- This piece is the side branch of an equal tee for ultra-high vacuum; gas must pass freely round both corners.
- All positions are from the point where the run's axis and the branch's axis cross at 90°.
- Run: tube 38.1 outside, 34.8 bore. It has a notch cut straight across it, 44.1 long, centred, open towards the branch and down to the run's axis, with R10 corners. The joint must end flush inside and out.
- Outer end: bottoms in a socket 38.3 across at 57.2 mm; the bore beyond is 34.9.
- A loose ring of 39.6 bore has its back at 49.8 mm and must slide at least 8 mm towards the run.
- Someone may push sideways with 300 N at 62.5 mm. The outside sees 1 bar.
- Baked at 450 °C; no pockets that trap gas.
- 1,500 a year, in a shop with ordinary presses.

A plain 38.1 tube would leave a gap of 3 mm at each end of the run's notch. Here the end flares into a collar that fills it, so the seam lies on the run's own round surface, away from the corner that a push on the branch stresses most.

The blend uses the notch's full half-length. It starts and ends 22 mm from the centre, which gives radii of 2.95 outside and 4.6 in the bore. The foot is 44 long, with 0.05 of gap at each end for a weld without filler. Above 22 mm the tube is straight, 38.1 by 1.65, so the ring has far more than its 8 mm of slide.

It is turned from annealed 304 tube. The end is slotted, flared cold in a press and milled to the notch's outline. The flare takes two draws with an anneal between, because the metal stretches most at the crotches. They end about a quarter thinner, and the first pieces need checking for splits.

CAD program (build123d, mm):

```python
"""Branch stub."""

from build123d import *

CENTRE_TO_FACE = 62.5
TUBE_D = 38.1
TUBE_WALL = 1.65
COLLAR_H = 22  # the collar's blend ends this far from the centre, on branch and run
SEAM_CORNER_R = 10
SEAT_DEPTH = 5.3
TUBE_BORE = TUBE_D - 2 * TUBE_WALL
TUBE_END = CENTRE_TO_FACE - SEAT_DEPTH
STRAIGHT_L = TUBE_END - COLLAR_H


def seam_outline(gap=0):
    """The branch's share of the body, seen across both axes: a U that reaches down to the run's axis."""
    with BuildSketch() as outline:
        Rectangle(2 * (COLLAR_H + gap), CENTRE_TO_FACE, align=(Align.CENTER, Align.MIN))
        fillet(outline.vertices().group_by(Axis.Y)[0], SEAM_CORNER_R)
    return outline.sketch


def branch_form(d):
    """The outside or the bore on the branch's side of the run's axis; the run lies along X, the branch along Y."""
    with BuildPart() as form:
        # Half of the run: straight, then round the crotch
        with BuildSketch(Plane.YZ.offset(COLLAR_H)) as half:
            Circle(d / 2)
            split(bisect_by=Plane.YZ)
        extrude(amount=STRAIGHT_L)
        revolve(half.sketch.faces(), Axis((COLLAR_H, COLLAR_H, 0), (0, 0, -1)), 90)
        # The cheeks between the crotches
        with BuildSketch():
            Rectangle(COLLAR_H, COLLAR_H, align=Align.MIN)
            with Locations((COLLAR_H, COLLAR_H)):
                Circle(COLLAR_H, mode=Mode.SUBTRACT)
        extrude(amount=d / 2, both=True)
        mirror(about=Plane.YZ)
        # The straight branch
        with BuildSketch(Plane.XZ.offset(-COLLAR_H)):
            Circle(d / 2)
        extrude(amount=-STRAIGHT_L)
    return form.part


with BuildPart() as stub:
    # The flare thins by a quarter at the crotches; its wall is drawn even
    add(branch_form(TUBE_D))
    add(branch_form(TUBE_BORE), mode=Mode.SUBTRACT)
    extrude(seam_outline(), amount=TUBE_D, both=True, mode=Mode.INTERSECT)

result = stub.part
```
